Behind a frameless motor in a robot's wrist, this part carries the rear rotor bearing and a holding brake of 2 N m; 1,500 are wanted a year, exposed at the edge to coolant. From the aluminium housing's top face, outward positive: the bore is 65.9 mm; the 32 mm bearing lies from −5.6 to +3.4 mm and must slide under a 150 N wave spring; the 52 mm brake mounts at +5 mm on three M3 screws on a 44 mm circle; the end winding, 44 to 59 mm across with its edges bevelled 1.5 mm, rises to −4.5 mm and needs 2.5 mm of air. The housing is 76 mm square with 14 mm corner bevels and a lug 31 mm wide out to 51 mm, with M3 threads at (±32, ±20), a 3 mm dowel at (10.5, 46) and two cable ducts at (±5, 40); a lid's M4 screws pass at (±27, ±27).

Bearing, brake and housing bore must be coaxial, so 6061-T6 is turned first and then milled to the housing's outline. A 65.86 mm spigot, 3 mm long, centres it.

The bearing seat is 32.02 mm. That 0.02 mm of play lets the spring push the bearing. The seat hangs in a 38 mm hub, 3 mm inside the winding, and the underside is relieved to keep 3 mm above it. A recess 1.5 mm deep centres the brake at +5 mm, which makes the plate 6.5 mm thick at the edge.

The shield lies metal to metal on the housing, with flange sealant. Four M3 screws of its own hold it, their heads sunk 0.5 mm below the top, so it stays in place when the lid comes off. The ducts continue as 7 mm holes for snap-in bushes, and one more threaded hole takes the earth terminal.

CAD program (CadQuery, mm):

```python
"""End shield. It lies on the tilt housing metal to metal, with anaerobic flange sealant, under four screws of its own.
z counts outward from the wrist's centre; the housing's top face, the brief's zero, lies at z = 31.5."""

import math
import cadquery as cq

LEAD_IN = 0.5
SLIP, WIDE_SLIP = 0.04, 0.1  # the spigot's play in the housing, taken off the spigot; the play of the dowel's hole
SHRINK = 0.1
PIN_PLAY = 0.02  # of the bearing in its seat, and of the brake in its recess
METRIC = {3: (0.5, 2.5, 3.4, 5.5, 2.5), 4: (0.7, 3.3, 4.5, 7, 3), 5: (0.8, 4.2, 5.5, 8.5, 4), 6: (1, 5, 6.6, 10, 5), 8: (1.25, 6.8, 9, 13, 6)}


def circle(radius, angles, centre=(0, 0)):
    return [(centre[0] + radius * math.cos(math.radians(a)), centre[1] + radius * math.sin(math.radians(a))) for a in angles]


def mirrored(*points):
    return [(x, side * y) for x, y in points for side in (1, -1)]


ROTOR_BEARING = (15, 32, 9)
TILT_SIZE = 76
TILT_CORNER = 14
TILT_TOP = 31.5
LUG_W = 31
LUG_Y = 51
TILT_SCREWS = mirrored((-27, 27), (27, 27))
TILT_TAP = (4, 10)
STATOR_D = 66
SHIELD_TOP, SHIELD_SPIGOT_L, SHIELD_FOOT, SHIELD_LIP_D, SHIELD_HUB_D, SHIELD_RELIEF_D, SHIELD_RELIEF_Z = 38, 3, 23.5, 28, 38, 62, 30
SHIELD_SCREWS, SHIELD_TAP, SHIELD_SEAT, SHIELD_BORE = mirrored((-32, 20), (32, 20)), (3, 8), 34.5, 6.2
SHIELD_PIN = (10.5, 46)
SHIELD_PIN_SIZE = (3, 8)
ROTOR_SPRING = (26.4, 31.6, 0.6, 1.6)  # bore, outside, sheet, fitted height; it is 2.9 high when free
BRAKE_Z = 36.5
REAR_BEARING_Z = BRAKE_Z - ROTOR_SPRING[3] - ROTOR_BEARING[2]
BRAKE_D = 52
BRAKE_SCREWS = circle(22, (30, 150, 270))
DUCTS = [(5, 40), (-5, 40)]
BUSH_D = 7
EARTH_AT = (7.5, 28.3)


def tilt_outline():
    """The housing: a square with bevelled corners, without the lug over the cable ducts."""
    return (
        cq.Workplane("XY")
        .rect(TILT_SIZE, TILT_SIZE)
        .extrude(2 * SHIELD_TOP)
        .edges("|Z")
        .chamfer(TILT_CORNER)
        .edges("|Z")
        .fillet(5)
    )


def lug_outline():
    return (
        cq.Workplane("XY")
        .box(LUG_W, LUG_Y, 2 * SHIELD_TOP, centered=(True, False, False))
        .edges("|Z")
        .fillet(6)
    )


def shield_outline():
    inner_corners = cq.selectors.BoxSelector(
        (-LUG_W / 2 - 0.1, TILT_SIZE / 2 - 0.1, 0),
        (LUG_W / 2 + 0.1, TILT_SIZE / 2 + 0.1, 2 * SHIELD_TOP),
    )
    return tilt_outline().union(lug_outline()).edges("|Z").edges(inner_corners).fillet(5.5)


STATOR_SEAT = STATOR_D - SHRINK
SHIELD_BLANK_D, SHIELD_TIP = 110, TILT_TOP - SHIELD_SPIGOT_L


def end_shield_contour():
    """The rear bearing slides in it, under a wave spring; a recess centres the brake."""
    seat, spigot, brake = (ROTOR_BEARING[1] + PIN_PLAY) / 2, (STATOR_SEAT - SLIP) / 2, (BRAKE_D + PIN_PLAY) / 2
    lip, hub, relief, blank = SHIELD_LIP_D / 2, SHIELD_HUB_D / 2, SHIELD_RELIEF_D / 2, SHIELD_BLANK_D / 2
    floor = REAR_BEARING_Z - 0.4
    return [
        (brake + 0.3, SHIELD_TOP),
        (brake, SHIELD_TOP - 0.3),
        (brake, BRAKE_Z),
        (seat + 0.3, BRAKE_Z),
        (seat, BRAKE_Z - 0.3),
        (seat, floor),
        (lip, floor),
        (lip, SHIELD_FOOT),
        (hub - LEAD_IN, SHIELD_FOOT),
        (hub, SHIELD_FOOT + LEAD_IN),
        (hub, SHIELD_RELIEF_Z),
        (relief, SHIELD_RELIEF_Z),
        (relief, SHIELD_TIP),
        (spigot - 0.3, SHIELD_TIP),
        (spigot, SHIELD_TIP + 0.3),
        (spigot, TILT_TOP),
        (blank, TILT_TOP),
        (blank, SHIELD_TOP),
    ]


shield = (
    cq.Workplane("XZ")
    .polyline(end_shield_contour())
    .close()
    .revolve(360, (0, 0), (0, 1))
    .intersect(shield_outline())
)

shield = (
    shield.copyWorkplane(cq.Workplane("XY", origin=(0, 0, SHIELD_TOP)))
    .pushPoints(TILT_SCREWS)
    .hole(METRIC[TILT_TAP[0]][2])
    .pushPoints(SHIELD_SCREWS)
    .cboreHole(METRIC[SHIELD_TAP[0]][2], SHIELD_BORE, SHIELD_TOP - SHIELD_SEAT)
    .pushPoints([SHIELD_PIN])
    .hole(SHIELD_PIN_SIZE[0] + WIDE_SLIP)
    .pushPoints([*BRAKE_SCREWS, EARTH_AT])
    .hole(3)
    .pushPoints(DUCTS)
    .hole(BUSH_D)
)

result = shield
```
